- Front half of the collar that joins a toy-weight shovel's shaft to its forked handle. A rear half closes against it and has the hole for the shaft's snap button.
- Datum: the centre of the shaft's top end. The shaft is a 35 mm plastic tube that the owner pulls out for storage.
- The two fork legs are 25 mm round. Their axes, produced, meet 1 mm below the datum and spread 28° to each side of the shaft's axis, in one plane. A bend of 14 mm radius on the axis joins the legs; its underside is 2.3 mm above the datum, clear of the shaft.
- The halves meet in the plane of the legs.
- Worst load: 35 N across the grip, 180 mm above the datum.
- It is seen from close by and must look like a metal fitting. 10,000 a year.

Splitting the collar in the plane of the fork makes this an easy moulding. Each half wraps half the shaft and half of each leg, and the tool opens straight, with no slides. I mould it in ABS, which takes glue and metal-coloured paint well.

The inside is 35.7 mm across, so the shaft slides in with 0.35 mm all round. The leg holes are 25.1 mm, close enough for a glue joint where the legs are straight. Low on each hole the fork's bend draws away from the edge, by 0.6 mm at the outer face and 2.6 mm at the inner, so the glue must be one that fills gaps.

The collar reaches 30 mm down the shaft. A pull of 35 N on the grip gives 6.3 N m, which over that length means side forces of at least 210 N at its ends, so I make the wall just over 3 mm thick. The outside is 42 mm across and ends in a dome that covers the fork's crotch. The lower rim slopes 1° to leave the mould.

The model, in build123d:

```python
"""Ferrule front. z runs up the shaft, and the brief's datum is at z = 946. The half is drawn toward +y, and is turned 180 degrees about z to face forward."""

import math
from build123d import *

SHAFT_D = 35
SHAFT_PLAY = 0.7
FERRULE_R, FERRULE_Z = 21, (916, 992)
FORK_D = 25
FORK_APEX_Z = 945
FORK_SPREAD = 28
STAND = (Align.CENTER, Align.CENTER, Align.MIN)


def tan(degrees):
    return math.tan(math.radians(degrees))


def polar(radius, degrees):
    return radius * math.cos(math.radians(degrees)), radius * math.sin(math.radians(degrees))


def largest(part):
    return Part([max(part.solids(), key=lambda s: len(s.faces()))])


def bends(corners, radius):
    """For each corner of a bent bar: where its bend starts, where it ends, the way in and the way out."""
    corners, found = [Vector(c) for c in corners], []
    for a, b, c in zip(corners, corners[1:], corners[2:]):
        way_in, way_out = (b - a).normalized(), (c - b).normalized()
        back = radius * tan(way_in.get_angle(way_out) / 2)
        found.append((b - way_in * back, b + way_out * back, way_in, way_out))
    return found


def bent(corners, radius, d, wall=0):
    """Round bar or tube through the corners, with one bend radius."""
    with BuildPart() as bar:
        with BuildLine() as path:
            here = Vector(corners[0])
            for start, end, way_in, _ in bends(corners, radius):
                Line(here, start)
                TangentArc(start, end, tangent=way_in)
                here = end
            Line(here, corners[-1])
        with BuildSketch(Plane(corners[0], z_dir=Vector(corners[1]) - Vector(corners[0]))):
            Circle(d / 2)
            if wall:
                Circle(d / 2 - wall, mode=Mode.SUBTRACT)
        sweep(path=path.wire())
    return bar.part


def tipped(corners, radius, d):
    """A bent round bar that ends in a dome."""
    with BuildPart() as dome:
        Sphere(d / 2, arc_size1=0, align=STAND)
    body = bent(corners, radius, d)
    with BuildPart() as bar:
        add(body)
        add(Plane(corners[-1], z_dir=Vector(corners[-1]) - Vector(corners[-2])) * dome.part)
    return bar.part


def rod(start, way, d, length):
    return Solid.make_cylinder(d / 2, length, Plane(start, z_dir=way))


def ferrule_body(radius, past=0.0):
    return tipped([(0, 0, FERRULE_Z[0] - past), (0, 0, FERRULE_Z[1])], 0, 2 * radius)


outer, room = ferrule_body(FERRULE_R), ferrule_body((SHAFT_D + SHAFT_PLAY) / 2, 1)
with BuildPart() as half:
    add(outer)
    add(room, mode=Mode.SUBTRACT)
    for side in (-1, 1):
        add(rod((0, 0, FORK_APEX_Z), (side * tan(FORK_SPREAD), 0, 1), FORK_D + 0.1, 100), mode=Mode.SUBTRACT)
    split(bisect_by=Plane.XZ, keep=Keep.BOTTOM)
    split(bisect_by=Plane((0, 0, FERRULE_Z[0] + 0.1), z_dir=(0, *polar(1, 91))))

result = largest(half.part)
```
